- Soft end of a folding leg under a laptop cooling pad. It must grip the desk without marking it.
- The leg is 24 × 8 mm and ends in a shoulder with a tenon 20 mm wide, 4 mm thick and 7 mm long.
- The desk contact must lie 10 mm beyond the shoulder, measured along the leg, and stay nearly the same whether the leg leans 19° or 23° from vertical.
- Load: up to 100 N.
- When folded, the leg lies between two plastic bumps about 23.6 mm apart, which should hold it lightly by this part. A fingertip pulls it out.
- It must stay on without glue.
- Four per pad: 240,000 a year.

Silicone grips the desk, and it can stretch over the tenon to hold itself. It is compression-moulded and parted at the mouth, with a core for the socket.

The socket is 3.5 mm across for a 4 mm tenon. That 0.5 mm of stretch is far more than either part's tolerance, so the grip does not depend on a close fit. The socket is 7 mm deep, like the tenon, and leaves 3 mm of rubber under its end.

Outside, the tip continues the leg at 24 × 8 mm. Its end is a half round of 4 mm radius, centred 6 mm from the shoulder. The contact therefore rolls with the lean and always stays 4 mm from the same centre. The 24 mm width is about 0.4 mm more than the gap between the bumps, so the soft sides are pinched when the leg is folded.

CAD program (FreeCAD, mm):

```python
"""Leg tip."""

import FreeCAD as App
import Part
from FreeCAD import Vector

LEG_W = 24
LEG_T = 8
TIP_L, TENON_W, TENON_L, TENON_T, TIP_GRIP = 10, 20, 7, 4, 0.5

# round end on the x axis, socket toward +z, stretched over the leg's tenon
x0 = -LEG_W / 2
r = LEG_T / 2
top = TIP_L - r
arc = Part.Arc(Vector(x0, -r, 0), Vector(x0, 0, -r), Vector(x0, r, 0)).toShape()
sides = Part.makePolygon([
    Vector(x0, r, 0),
    Vector(x0, r, top),
    Vector(x0, -r, top),
    Vector(x0, -r, 0),
])
profile = Part.Face(Part.Wire([arc] + sides.Edges))
body = profile.extrude(Vector(LEG_W, 0, 0))

socket_w = TENON_W - 0.1
socket_t = TENON_T - TIP_GRIP
socket = Part.makeBox(
    socket_w, socket_t, TENON_L,
    Vector(-socket_w / 2, -socket_t / 2, top - TENON_L),
)

result = body.cut(socket)
Part.show(result)
```
